- Lower half of a housing that carries a drone's camera and turns with it, from level to 90° down.
- Datum: tilt axis at the aircraft's centreline.
- Inside lie a gearmotor on the axis, 6.0 mm across and 16.5 long, and a camera 8 mm square from 3.3 to 6.8 ahead, with a 5.6 mm lens reaching 10.8 ahead.
- The motor's 1.5 mm shaft leaves along the axis at one end; two leads and a 2 mm flex leave at the other.
- Bearings in the body are 4.6 mm in bore, from 10.8 to 11.8 out on each side. The bay is 21.6 wide and reaches 5.7 behind the axis.
- The upper half meets this one on the axis plane. Its screw bosses are 7.0 to each side and 6.6 ahead, for 1.4 mm screws.
- At 90° a fixed rib 5.2 behind the axis, starting 6.7 below it, stops the cradle against 8 mN m.
- 100,000 a year.

The motor and camera have to be laid in from above, so the housing divides on the tilt axis and this half is an open ABS moulding with 1 mm walls.

Its back is round, of 5.2 mm radius, which clears the bay by 0.5 mm as it turns. The nose carries on at the same depth to about 10.2 mm ahead and leaves half of a 5.75 mm lens opening. Its flat underside swings back onto the fixed rib at 90°. The force there is at most 8 / 6.7 = 1.2 N.

Half pegs of 4.4 mm stand out to 12 mm on each side, with 0.1 mm of radial play in the bearings. Their 2.5 mm bore passes the shaft at one end and the leads and flex at the other, so nothing crosses the bay. Two saddles carry the motor. The screw heads sink into wells over a 1 mm floor, clear of the bay.

Standing free, the 4.8 mm bosses round these wells would leave only 0.1 mm to the side walls and 0.2 mm to the nose wall at the rim, and the gaps would close further down. Mould steel that thin would soon break, so each boss is joined to both walls, corner included, wherever the gap would be under 0.6 mm. A hole from the rim, 1.1 mm across and 3.7 deep, cores each corner, which would otherwise be 2.9 mm thick and sink. Beside the wells 2 mm remains, which may leave faint sinks in the outer faces.

CAD program (CadQuery, mm):

```python
"""Lower cradle, drawn upside down: z points down from the tilt axis, the nose to -y, and the motor's shaft leaves at -x."""

import math
import cadquery as cq

SIDES = (1, -1)
WALL = 1.0
THIN = 0.95
LEAN = 0.014  # draft of 0.8 degrees, in mm a mm
GLUE = 0.15  # play of a glued seat
SMALL_CLEAR, SMALL_SINK = 1.6, 3.1
CRADLE_HALF = 10.5
CRADLE_R = 5.2
CRADLE_REACH = 10.2
PEG_D = 4.4
PEG_END = 12.0
PEG_BORE = PEG_D - 2 * THIN
GEARMOTOR_D = 6.0
CAMERA_LENS = 5.6
CRADLE_SCREW = (7.0, -6.6)


def rib(x0, x1, y0, y1, z0, z1):
    """A block that narrows by the draft from z0 to z1."""
    width, depth, less = abs(x1 - x0), abs(y1 - y0), 2 * LEAN * abs(z1 - z0)
    return (
        cq.Workplane("XY", origin=((x0 + x1) / 2, (y0 + y1) / 2, z0))
        .rect(width, depth)
        .workplane(offset=z1 - z0)
        .rect(width - less, depth - less)
        .loft(ruled=True)
    )


def turned(at, *steps):
    """Revolves steps (diameter, z) about the upright through at."""
    points = [(0, steps[0][1]), *((d / 2, z) for d, z in steps), (0, steps[-1][1])]
    return cq.Workplane("XZ", origin=(at[0], at[1], 0)).polyline(points).close().revolve(360, (0, 0), (0, 1))


def boss(at, d, z0, z1):
    """A round boss or hole, d across at z1 and wider by the draft at z0."""
    return turned(at, (d + 2 * LEAN * abs(z1 - z0), z0), (d, z1))


def cradle_form(wall):
    r, nose_r = CRADLE_R - wall, 1.5 - wall
    top = (1.7 - CRADLE_REACH, CRADLE_R - 1.5)
    tip = (1.45 - CRADLE_REACH, -1)
    slope = math.atan2(top[0] - tip[0], top[1] - tip[1])
    dy, dz = -nose_r * math.cos(slope), nose_r * math.sin(slope)
    return (
        cq.Workplane("YZ")
        .moveTo(0, -r)
        .threePointArc((r, 0), (0, r))
        .lineTo(top[0], r)
        .tangentArcPoint((top[0] + dy, top[1] + dz), relative=False)
        .lineTo(tip[0] + dy, tip[1] + dz)
        .close()
        .extrude(CRADLE_HALF + 1, both=True)
        .intersect(rib(wall - CRADLE_HALF, CRADLE_HALF - wall, -CRADLE_REACH - 2, CRADLE_R + 2, 0, CRADLE_R + 1))
    )


pegs = (
    cq.Workplane("YZ")
    .moveTo(PEG_D / 2, 0)
    .threePointArc((0, PEG_D / 2), (-PEG_D / 2, 0))
    .close()
    .extrude(PEG_END, both=True)
)
cradle = cradle_form(0).union(pegs).cut(cradle_form(WALL))

for x in (-2.5, 6):  # saddles of the gearmotor
    cradle = cradle.union(rib(x - 0.55, x + 0.55, -1.8, 1.8, CRADLE_R - 0.7, 0))

gearmotor = cq.Workplane("YZ", origin=(-4, 0, 0)).circle((GEARMOTOR_D + 0.1) / 2).extrude(12)
peg_bore = cq.Workplane("YZ").circle(PEG_BORE / 2).extrude(PEG_END, both=True)
lens = cq.Workplane("XZ", origin=(0, 2 - CRADLE_REACH, 0)).circle((CAMERA_LENS + GLUE) / 2).extrude(3)
cradle = cradle.cut(gearmotor).cut(peg_bore).cut(lens)

for side in SIDES:
    at = (side * CRADLE_SCREW[0], CRADLE_SCREW[1])
    cradle = cradle.union(boss(at, SMALL_SINK + 1.7, CRADLE_R - 0.5, 0))
    # Joined to both walls, as the gaps would be too thin for mould steel; a hole cores the corner against sinks
    cradle = cradle.union(
        rib(at[0] - side * 1.7, side * (CRADLE_HALF - WALL / 2), 0.8 - CRADLE_REACH, at[1] + 1.7, CRADLE_R - 0.5, 0)
    )
    cradle = cradle.cut(boss((at[0] + side * 2.05, at[1] - 2.05), 1.0, 0, 3.7))
    cradle = cradle.cut(
        turned(at, (SMALL_CLEAR, 0), (SMALL_CLEAR, WALL), (SMALL_SINK - 0.1, WALL), (SMALL_SINK, CRADLE_R))
    )

result = cradle
```
